- Carries a 6 × 3 mm magnet past a fixed Hall switch once a turn, to mark an axis's home position.
- Datum: outer face of a stub shaft's 40 mm flange, and its axis. The part turns with it at up to 30 rpm.
- The shaft goes on as a 12 mm neck.
- Flange: two M4 threads at (±15, 0). Four M5 bolt ends stand up to 2 mm out at (±10, ±10).
- A fixed block faces the flange 16 mm away. The switch on it ends 13 mm from the flange, centred 38 mm from the axis, and its screw heads come to 11.3 mm.
- The magnet should pass 3 to 5 mm from the switch.
- Load: its own weight. Indoors; stray drops of resin.
- 10 a year.

To pass 4 mm from the switch, the magnet's face must stand 9 mm off the flange. That also leaves 2.3 mm to the switch's screw heads.

Only the magnet needs that height. So the part is a 3.6 mm plate with a single 12 mm round tower at 38 mm radius. The tower's top has a 6.2 mm pocket, 3 mm deep, in which the magnet is glued flush. The plate is a 40 mm disc, like the flange, with a 12 mm wide tongue out to the tower.

A 12.3 mm hole passes over the neck. Two 4.5 mm holes take the M4 screws. Four 6 mm holes clear the bolt ends, so the plate lies flat on the flange.

It weighs a few grams and carries nothing else, so it is printed in PETG, which also keeps metal away from the magnet. It prints flat side down without support.

The part in OpenSCAD (millimetres):

```openscad
// Home flag. Carries the magnet of the spin axis past its sensor.

$fn = 96;

CLEAR_M4 = 4.5;  // clearance hole, ISO 273 medium
CELL = 20;
MAGNET_D = 6;
MAGNET_T = 3;
SPIN_WEB = 3.6;
SPIN_SENSOR_R = 38;
FLAG_H = 9;
STUB_FLANGE = 40;
STUB_NECK = 12;
STUB_PCD = 30;
eps = 0.01;

function grid(across, along) =
    [for (i = [-1, 1], j = [-1, 1]) [i * across / 2, j * along / 2]];

// Upright cylinders from low to high.
module peg(places, d, low, high) {
    for (p = places)
        translate([p[0], p[1], low])
            cylinder(d = d, h = high - low);
}

STUB_BOLTS = grid(CELL, CELL);
STUB_SCREWS = [for (s = [-1, 1]) [s * STUB_PCD / 2, 0]];
SPIN_BOLT_ROOM = 6;

module flag() {
    difference() {
        union() {
            linear_extrude(SPIN_WEB) {
                circle(d = STUB_FLANGE);
                hull()
                    for (x = [0, SPIN_SENSOR_R])
                        translate([x, 0]) circle(d = 12);
            }
            peg([[SPIN_SENSOR_R, 0]], 12, 0, FLAG_H);
        }
        peg([[SPIN_SENSOR_R, 0]], MAGNET_D + 0.2, FLAG_H - MAGNET_T, FLAG_H + eps);
        peg([[0, 0]], STUB_NECK + 0.3, -eps, SPIN_WEB + eps);
        peg(STUB_SCREWS, CLEAR_M4, -eps, SPIN_WEB + eps);
        peg(STUB_BOLTS, SPIN_BOLT_ROOM, -eps, SPIN_WEB + eps);
    }
}

flag();
```
